Fifty-one of these form each endless track of a small robot, 204,000 a year. Neighbouring links hinge on steel pins with a 1.1 mm shank and a 1.3 mm neck that must grip at the outer end; the taut pitch is 8.4 mm, and each hinge bends 19 degrees on a wheel.

Across the track from its inner edge, sprocket discs run at 0 to 2 and 30 to 32 mm, with 19 gullets of 2.9 mm radius whose roots lie 1.54 mm inside the pin circle. Plain wheel discs, 48 mm across, run at 3.5 to 5.5 and 22.5 to 24.5 mm, their rims 1.5 mm from the pin line, and must keep the track from wandering off. A jammed track pulls 37 N. The robot weighs up to 57 N loaded and must grip carpet.

PA6 is tough and slides on steel pins without oil, and at this number only moulding makes sense. The parting runs through the pins' plane, the outer walls have 1 degree of draft or more each way from it, and two side cores form the pin holes.

Four fingers mesh with five knuckles of the next link, with 0.3 mm of play. The eye walls are 0.85 mm over 18.8 mm of finger: 37 / (2 × 0.85 × 18.8) = 1.2 MPa. Two knuckles are lengthened to 4.4 mm as lugs for the sprocket, and openings beside them let its teeth through.

Two horns, 16.5 mm over their outer faces, run between the wheel discs with 0.25 mm of play each side. A bar 4.5 mm tall from the pin line bites the carpet.

The link's own holes are 1.2 mm, so the pin's neck bites and its shank slides. The eyes are 1.3 mm and sit at 8.3 mm, which pulls taut to 8.4.

CAD program (CadQuery, mm):

```python
"""Track link."""

import math
import cadquery as cq

PITCH = 8.4
TRACK_W = 44
KNUCKLE_R, KNUCKLE_PLAY, KNUCKLE_ROOM = 1.5, 0.3, 1.8
FINGERS = [(3.4, 8), (13, 18.4), (23.8, 28.2), (34.8, 39.2)]
FINGER_FLARE, FINGER_END, RIM, OUTER_RIM, RIM_TOP = 0.9, 6.8, 0.9, 1.5, 2.7
LINK_DRAFT, POCKET_CORNER = 1, 0.3  # each way from the plane of the pins
FLOOR_UNDER, FLOOR_TOP = -1.1, 0.3
GROUSER_L, GROUSER_FOOT, GROUSER_TIP, GROUSER_TOP = 42.5, 2.4, 1.9, 4.5
GROUSER_RAMP, GROUSER_NOSE, GROUSER_ROUND = 3.6, 0.3, 4
NOTCHES, NOTCH_W, NOTCH_DEPTH, NOTCH_DRAFT = (11.5, 21, 30.5), 3.2, 0.5, 4
MARK_AT, MARK_D, MARK_DEPTH = 18.3, 1.2, 0.2
LUG_L = 4.4  # the knuckles that the sprocket drives
TIE_Y, TIE_UNDER, TIE_LEG, RIB_TOP = 5.3, 1.7, 0.5, 1.3
TAB_L, TAB_TOP, TAB_POCKET = 4.2, 1.2, (1.1, 2.4, 0.6)
HORN_T, HORN_L, HORN_H, HORN_DRAFT, HORN_ROUND = 1.8, 3.8, 5, 4, 1.2
HORN_PLAY = 0.25  # to each wheel disc
PIN_D = 1.1
PIN_HOLE, EYE_D, PIN_LEAD = 1.2, 1.3, 0.2  # the shank slides through knuckles and fingers
EYE_Y = PITCH - (EYE_D - PIN_D) / 2  # the taut track has the sprocket's pitch
DISC_T = 2
WHEEL_GAP = 17
WHEEL_X = 63
TRACK_X = 59.5
LINK_SLOPE = math.tan(math.radians(LINK_DRAFT))
PIN_HOLES = [(GROUSER_L, 0, PIN_HOLE), (FINGERS[-1][1], EYE_Y, EYE_D)]  # x and y of the mouth, and size


def span(x0, x1, y0, y1):
    """A rectangle between two corners."""
    return [(x0, y0), (x1, y0), (x1, y1), (x0, y1)]


def knuckle_spans():
    """What the fingers of the link before leave free on the pin."""
    ends = [0, *(x for a, b in FINGERS for x in (a - KNUCKLE_PLAY, b + KNUCKLE_PLAY)), GROUSER_L]
    return list(zip(ends[::2], ends[1::2]))


def drafted(corners, *heights, start=0, corner=0):
    """A prism that narrows from the level of start to each of the heights."""
    plan = cq.Sketch().polygon([*corners, corners[0]])
    if corner:
        plan = plan.vertices().fillet(corner).reset()
    prism = cq.Workplane("XY")
    for z in heights:
        half = cq.Workplane("XY", origin=(0, 0, start)).placeSketch(plan).extrude(z - start, taper=LINK_DRAFT)
        prism = prism.union(half)
    return prism


def finger(a, b):
    """A flared, rimmed finger that ends in a knuckle on the next pin."""
    root, reach, outer = GROUSER_FOOT / 4, PITCH + KNUCKLE_ROOM, OUTER_RIM if (a, b) == FINGERS[-1] else RIM
    # the flare runs on into the straight end
    inset = FINGER_FLARE * (PITCH - FINGER_END) / (FINGER_END - root)
    flare = [(a - FINGER_FLARE, root), (b + FINGER_FLARE, root), (b - inset, PITCH), (a + inset, PITCH)]
    plan = drafted(flare, -KNUCKLE_ROOM, RIM_TOP).union(drafted(span(a, b, PITCH / 2, reach), -KNUCKLE_ROOM, RIM_TOP))
    hollow = drafted([(a - FINGER_FLARE + RIM, 0), (b + FINGER_FLARE - outer, 0), (b - outer, FINGER_END - RIM), (a + RIM, FINGER_END - RIM)],
                     FLOOR_TOP, start=RIM_TOP, corner=POCKET_CORNER)
    return (
        cq.Workplane("YZ")
        .moveTo(0, FLOOR_UNDER)
        .lineTo(PITCH - math.sqrt(KNUCKLE_R**2 - FLOOR_UNDER**2), FLOOR_UNDER)
        .threePointArc((PITCH + KNUCKLE_R, 0), (PITCH, KNUCKLE_R))
        .lineTo(FINGER_END, KNUCKLE_R)
        .lineTo(FINGER_END - (RIM_TOP - KNUCKLE_R) * LINK_SLOPE, RIM_TOP)
        .lineTo(0, RIM_TOP)
        .close()
        .extrude(TRACK_W)
        .intersect(plan)
        .cut(hollow)
    )


def finger_rooms():
    """Room under the grouser for the fingers of the link before; it widens towards the wheels."""
    depth = 2 * KNUCKLE_ROOM
    more = depth * LINK_SLOPE
    return [drafted(span(a - KNUCKLE_PLAY - more, b + KNUCKLE_PLAY + more, -LUG_L, KNUCKLE_ROOM + more), KNUCKLE_ROOM, start=-KNUCKLE_ROOM) for a, b in FINGERS]


def cross_rib(k, top):
    """A wall from finger k to the next."""
    return drafted(span(FINGERS[k][1] - RIM / 2, FINGERS[k + 1][0] + RIM / 2, TIE_Y - RIM / 2, TIE_Y + RIM / 2), FLOOR_UNDER, top)


def tie_opening():
    """What is cut from the last wall, so that a tie on two legs is left above the sprocket's tooth."""
    return cross_rib(2, RIM_TOP).intersect(drafted(span(FINGERS[2][1] + TIE_LEG, FINGERS[3][0] - TIE_LEG, 0, PITCH), TIE_UNDER, start=FLOOR_UNDER))


horns = (WHEEL_X + DISC_T + HORN_PLAY + HORN_T / 2 - TRACK_X, WHEEL_X + DISC_T + WHEEL_GAP - HORN_PLAY - HORN_T / 2 - TRACK_X)
foot, tip, nose = GROUSER_FOOT / 2, GROUSER_TIP / 2, KNUCKLE_ROOM + GROUSER_NOSE
fingers, rooms = [finger(a, b) for a, b in FINGERS], [*finger_rooms(), tie_opening()]
ribs = [cross_rib(0, RIB_TOP), cross_rib(1, RIB_TOP), cross_rib(2, RIM_TOP)]
floors = [drafted(span(a - RIM / 2, b + RIM / 2, 0, PITCH - KNUCKLE_ROOM), FLOOR_UNDER, FLOOR_TOP) for (_, a), (b, _) in zip(FINGERS, FINGERS[1:3])]
tab = drafted(span(FINGERS[3][1] - RIM / 2, TRACK_W, (PITCH - TAB_L) / 2, (PITCH + TAB_L) / 2), FLOOR_UNDER, TAB_TOP)
wide, long, deep = TAB_POCKET
dent = drafted(span(-wide / 2, wide / 2, -long / 2, long / 2), TAB_TOP - deep, start=TAB_TOP, corner=POCKET_CORNER)

# grouser: a bar with ramped ends, three notches and a round mark
link = (
    cq.Workplane("YZ")
    .polyline([(-foot, KNUCKLE_ROOM), (foot, KNUCKLE_ROOM), (tip, GROUSER_TOP), (-tip, GROUSER_TOP)])
    .close()
    .extrude(GROUSER_L)
)
# five knuckles on its own pin; the first and the fourth are the sprocket's lugs
for k, (a, b) in enumerate(knuckle_spans()):
    half = LUG_L / 2 if k in (0, 3) else KNUCKLE_R
    knuckle = (
        cq.Workplane("YZ", origin=(a, 0, 0))
        .moveTo(-half, 0)
        .threePointArc((0, -KNUCKLE_R), (half, 0))
        .lineTo(foot, KNUCKLE_ROOM)
        .lineTo(-foot, KNUCKLE_ROOM)
        .close()
        .extrude(b - a)
    )
    link = link.union(knuckle)
end = [(nose * LINK_SLOPE, -nose), (0, 0), (nose * LINK_SLOPE, nose), (GROUSER_RAMP, GROUSER_TOP)]
outline = [*[(GROUSER_L - x, z) for x, z in end], *reversed(end)]
crown = (
    cq.Sketch()
    .polygon([*outline, outline[0]])
    .vertices(">Y")
    .fillet(GROUSER_ROUND)
    .reset()
    .push([(x, GROUSER_TOP) for x in NOTCHES])
    .trapezoid(NOTCH_W, 2 * NOTCH_DEPTH, 90 - NOTCH_DRAFT, angle=180, mode="s")
    .reset()
)
link = link.intersect(cq.Workplane("XZ").placeSketch(crown).extrude(LUG_L, both=True))
mark = cq.Solid.makeCone(MARK_D / 2 - MARK_DEPTH / 2, MARK_D / 2, MARK_DEPTH, pnt=cq.Vector(MARK_AT, 0, GROUSER_TOP - MARK_DEPTH))
link = link.cut(cq.Workplane(obj=mark))

# four fingers, with floor and rib between the first three and a tie above the sprocket's tooth
for part in [*fingers, *floors, *ribs]:
    link = link.union(part)
for room in rooms:
    link = link.cut(room)

# tab at the outer edge, with two pockets
link = link.union(tab)
for k in range(2):
    link = link.cut(dent.translate((TRACK_W - RIM - wide / 2 - k * (wide + RIM), PITCH / 2, 0)))

# guide horns
for x in horns:
    horn = (
        cq.Workplane("XY", origin=(x, PITCH / 2, FLOOR_UNDER))
        .rect(HORN_T, HORN_L)
        .extrude(-HORN_H, taper=HORN_DRAFT)
        .edges("<Z and |X")
        .fillet(HORN_ROUND)
    )
    link = link.union(horn)

# pin holes, each with a lead-in where the pin enters
for x, y, d in PIN_HOLES:
    link = (
        link.copyWorkplane(cq.Workplane("YZ", origin=(x, 0, 0)))
        .pushPoints([(y, 0)])
        .cskHole(d, d + 2 * PIN_LEAD, 60, depth=TRACK_W)
    )

result = link
```
